Small pins link the turning rings of a camera shutter to its thin leaves. Each shutter has four, two for the stop and two for the blades, so we use 4,000 a year and want one pattern for all.

Take the ring's underside as datum. The ring is 1.0 mm thick with a 1.98 mm reamed hole, and a fixed plate lies only 0.1 mm above it. Below it run two leaves, 0.3 mm thick, one above the other, between 0.1 and 0.75 mm down. A pin drives either the upper or the lower one through a slot 2.5 mm wide. The floor under the leaves is 0.8 mm down, but has a groove at least 3 mm wide along the pin's path, to 1.6 mm down.

If a leaf sticks, a finger on the lever can load one pin with 13 N. No oil.

A plain shouldered pin does it, turned from brass bar, which slides dry on thin metal leaves.

The upper end is 2 mm across and presses into the 1.98 mm hole. It is 0.9 mm long, so it stays 0.1 mm below the ring's upper face and can't rub on the plate above. A small chamfer starts it in the hole.

The lower end is 2.4 mm across: it gives a shoulder that sets the depth, and leaves 0.1 mm of play in the leaf's slot. It reaches 1.3 mm down, 0.55 mm past the lower leaf, so neither leaf can slip off, and still 0.3 mm short of the groove's floor. That one length serves both leaves, hence one pattern.

With 13 N on the lower leaf, 0.6 mm down, the pin bends with 13 × 0.6 / 0.785 = 10 MPa, so strength decides nothing here.

CAD program (FreeCAD, mm):

```python
"""Drive pin. Pressed in to its shoulder; it reaches right through the lower leaf or blade."""

import FreeCAD as App
import Part
from FreeCAD import Vector

DRIVE_D, DRIVE_L = 2.4, 1.3

profile = Part.makePolygon([
    Vector(0, 0, 0.9),
    Vector(0.85, 0, 0.9),
    Vector(1, 0, 0.75),
    Vector(1, 0, 0),
    Vector(DRIVE_D / 2, 0, 0),
    Vector(DRIVE_D / 2, 0, -DRIVE_L),
    Vector(0, 0, -DRIVE_L),
    Vector(0, 0, 0.9),
])
result = Part.Face(profile).revolve(Vector(0, 0, 0), Vector(0, 0, 1), 360)

Part.show(result)
```
